- A sprung roller presses up under a rail. One sleeve on each side keeps it in the middle of its axle.
- Axle: 9.98 mm, standing still.
- Roller: its fixed inner ring is 15 mm across and ends 9 mm from the middle. The tread around it turns.
- Side plates: anodised aluminium, inner faces 27 mm from the middle. The axle passes each through an upright slot 10.2 mm wide, and moves in it 3 mm down and 2 mm up, taking the sleeve along.
- The rail's underside lies 16 mm above the axle's centre.
- Side force is slight, as other rollers steer. Coal dust, no greasing.
- 400 a year.

Between ring and plate there are 18 mm. The sleeve is 17.8 mm long, so the axle can rise and fall without jamming, and the roller wanders by no more than 0.2 mm to a side.

Its end slides on the aluminium plate with every bump of the rail. Acetal does that dry and does not score the plate, while a steel tube would wear it. An outside of 14 mm stays within the roller's 15 mm fixed ring, clear of the turning tread, and still overlaps the 10.2 mm slot by 1.9 mm on each side. The 10.2 mm bore slips over the axle by hand.

A plain tube like this needs no mould at 400 a year. It is turned from rod and parted off.

The part in build123d (millimetres):

```python
"""Roller sleeve."""

from build123d import *

CHEEK_Y = 27
ROLLER_W = 18
ROLLER_BORE = 10


def half_section(*points):
    """The section of a round piece through (r, z); a third number chamfers that corner."""
    outline = []
    for k, p in enumerate(points):
        here = Vector(*p[:2])
        neighbours = [Vector(*points[(k + step) % len(points)][:2]) for step in (-1, 1)]
        outline += [here + (n - here).normalized() * p[2] for n in neighbours] if len(p) > 2 else [here]
    with BuildSketch(Plane.XZ) as sketch:
        Polygon(*[(v.X, v.Y) for v in outline], align=None)
    return sketch.sketch


outer = 14
inner = ROLLER_BORE + 0.2
height = CHEEK_Y - ROLLER_W / 2 - 0.2
z = 0

with BuildPart() as part:
    revolve(half_section((inner / 2, z), (outer / 2, z), (outer / 2, z + height), (inner / 2, z + height)), Axis.Z)

result = part.part
```
